This is the pivot barrel of the hand tiller on a mobile pallet wrapper; the tiller swings up and down on it.

- The tiller is a 30 mm square steel tube with 2 mm walls; the barrel crosses it at right angles and is fixed in it for good.
- It swings between two steel cheeks that are 40 mm apart, on a 12 mm pin.
- Two wrapped bronze bushes, 12 mm bore, 14 mm outside and 15 mm long, are pressed in, one from each end.
- The storeman may pull sideways on the grips with 100 N, 900 mm from the pin.
- It moves a few dozen times a day, indoors, with no greasing. 200 a year.

A sideways pull is what loads this pivot. 100 N at 900 mm is 90 N m, and the bushes have to take it as a couple, so I spread them as far as the cheeks allow.

The barrel is 39.2 mm long, which leaves 0.4 mm at each cheek. The bushes sit 0.6 mm inside its ends, so their middles are 23 mm apart. Each then carries about 3.9 kN on 12 x 15 mm, or 22 MPa, which bronze stands at this slow, rare movement.

It is S235 tube, 18 mm outside with 2.5 mm walls, sawn to length. It stands 4.6 mm out of the tiller on each side, enough for a fillet weld all round. Welding pulls the bore out of true, so the tube goes in with its own 13 mm. Afterwards it is drilled to 13.8 mm and reamed to the 14 mm drawn, H7, right through in one pass, which also lines up both bushes.

CAD program (FreeCAD, mm):

```python
"""Tiller boss."""

import FreeCAD as App
import Part
from FreeCAD import Vector

END_PLAY = 0.4
CHEEK_Y = 20
BOSS_D = 18
BUSH_D = 14

length = 2 * CHEEK_Y - 2 * END_PLAY

bar = Part.makeCylinder(BOSS_D / 2, length)
bore = Part.makeCylinder(BUSH_D / 2, length)

result = bar.cut(bore)
Part.show(result)
```
